A folding arm is held against its stop, open or folded, by a sprung piece that slides along the hinge axis without turning. Please design that piece. Heights are from the top face of the arm's root.

The root carries a 6.4 mm journal. Round it are two pairs of opposite notches, 1.0 mm deep, with floors 8 deg wide and flanks that rise evenly over 15 deg. On either stop, the nearest pair is still 6 deg short of the line square to the keyways.

The fixed sleeve is 9.7 mm in bore, from 0.2 to a roof at 6.6. Two opposite keyways, 1.7 mm wide, reach radius 6.2 and height 5.8. The spring is 8.4 mm outside and 8.0 long when free. It must be 5.0 long, giving 12 N, with the arm on a stop.

It runs dry. Releasing the arm takes about 0.12 N m. We use 400,000 a year.

It slides under load without grease, so it is moulded in acetal.

A 9.4 mm disc, 1.2 mm thick, has two teeth that match the notches. On a stop each tooth sits 6 deg up its flank, which lifts the disc 0.4 mm and puts the spring's seat at 1.6 mm, as asked. The flank rises 1 mm in 15 deg, about 44 deg of slope at 4 mm radius. That turns 12 N into 46 N mm before friction, always pressing toward the stop.

Two keys, 1.6 mm wide, take the reaction. They stand outside the spring with 0.25 mm to spare and are 4.2 mm tall. With the spring still free, the disc hangs 3 mm lower, and the keys are then still 1.4 mm inside their ways, so it cannot turn during assembly. Their tips taper to lead in. The keys end at radius 5.6, which leaves 0.6 mm for a cut gate on one tip. The piece is the same turned half round, so it cannot be fitted wrongly.

The part in build123d (millimetres):

```python
"""Detent cam. It is the same turned half round, and its keys are tall enough to be in their ways while the spring is still free.
Heights here are from the disc's lower face, which is 0.4 mm above the root's top face when the arm is on a stop."""

import math
from build123d import *

DRAFT = 1.0
RIB_DRAFT = 0.7
GUIDE_DRAFT = 0.5
JOURNAL = 6.4
CAM_D = 9.4
CAM_T = 1.2
KEY_W = 1.6
KEY_R = 5.6
KEY_H = 4.2
TOOTH_H = 1.0
TOOTH_TIP = 8
TOOTH_RAMP = 15
SPRING_D = 8.4


def outline(points, z=0.0, grow=0.0):
    """A closed outline through corners (x, y) or (x, y, radius), anticlockwise, moved outward by grow."""
    corners, edges, ends = [Vector(p[0], p[1], z) for p in points], [], []
    for k, p in enumerate(points):
        a, b = (corners[k] - corners[k - 1]).normalized(), (corners[(k + 1) % len(points)] - corners[k]).normalized()
        turn = math.atan2(a.cross(b).Z, a.dot(b))
        out = (Vector(a.Y, -a.X) + Vector(b.Y, -b.X)).normalized()
        tip, side = corners[k] + out * (grow / math.cos(turn / 2)), math.copysign(1, turn)
        r = max(p[2] + side * grow, 0.1) if len(p) > 2 and p[2] else 0
        leg = r * abs(math.tan(turn / 2))
        ends.append((tip - a * leg, tip - out * (side * r * (1 / math.cos(turn / 2) - 1)), tip + b * leg, r))
    for k, (start, middle, end, r) in enumerate(ends):
        edges += [Edge.make_three_point_arc(start, middle, end)] if r else []
        edges.append(Edge.make_line(end, ends[(k + 1) % len(ends)][0]))
    return Wire(edges)


def rect(x0, x1, y0, y1, r=0):
    (x0, x1), (y0, y1) = sorted((x0, x1)), sorted((y0, y1))
    return [(x0, y0, r), (x1, y0, r), (x1, y1, r), (x0, y1, r)]


def slab(points, z0, z1, draft=DRAFT, grow=0.0, on=Plane.XY):
    """An outline raised from z0 to z1; it narrows toward z1 by the draft."""
    less = abs(z1 - z0) * math.tan(math.radians(draft))
    return Solid.make_loft([outline(points, z0, grow), outline(points, z1, grow - less)], ruled=True).transform_shape(on.reverse_transform)


def peg(d, z0, z1, at=(0, 0), draft=RIB_DRAFT, on=Plane.XY):
    """A round boss or hole of diameter d at z0; it narrows toward z1 by the draft."""
    base = Plane(on.from_local_coords((at[0], at[1], z0)), on.x_dir, on.z_dir * math.copysign(1, z1 - z0))
    h = abs(z1 - z0)
    return Solid.make_cone(d / 2, d / 2 - h * math.tan(math.radians(draft)), h, base) if draft else Solid.make_cylinder(d / 2, h, base)


def polar(r, angle, about=(0, 0)):
    return about[0] + r * math.cos(math.radians(angle)), about[1] + r * math.sin(math.radians(angle))


def pair(solid):
    return [solid, solid.mirror(Plane.YZ)]


def lobes(top, height, turn):
    """Two opposite teeth that hang from top, or the notches that take them; their flanks rise evenly with the angle."""
    plans = [outline([polar(2.5, -half), polar(5.5, -half), polar(5.5, half), polar(2.5, half)], z)
             for half, z in ((TOOTH_TIP / 2 + TOOTH_RAMP * height / TOOTH_H, top), (TOOTH_TIP / 2, top - height))]
    return [Solid.make_loft(plans, ruled=True).rotate(Axis.Z, turn + k * 180) for k in (0, 1)]


key, tip = rect(SPRING_D / 2 + 0.25, KEY_R, -KEY_W / 2, KEY_W / 2, 0.2), KEY_H - 0.8
with BuildPart() as cam:
    add(peg(CAM_D, 0, CAM_T))
    add(pair(slab(key, 0, tip, GUIDE_DRAFT).fuse(slab(key, tip, KEY_H, 12, -0.03))))
    add([t & peg(CAM_D - 0.1, -2, 1, draft=0) for t in lobes(0, TOOTH_H, 90)])
    add(peg(JOURNAL + 0.3, -2, 2, draft=0), mode=Mode.SUBTRACT)

result = cam.part
```
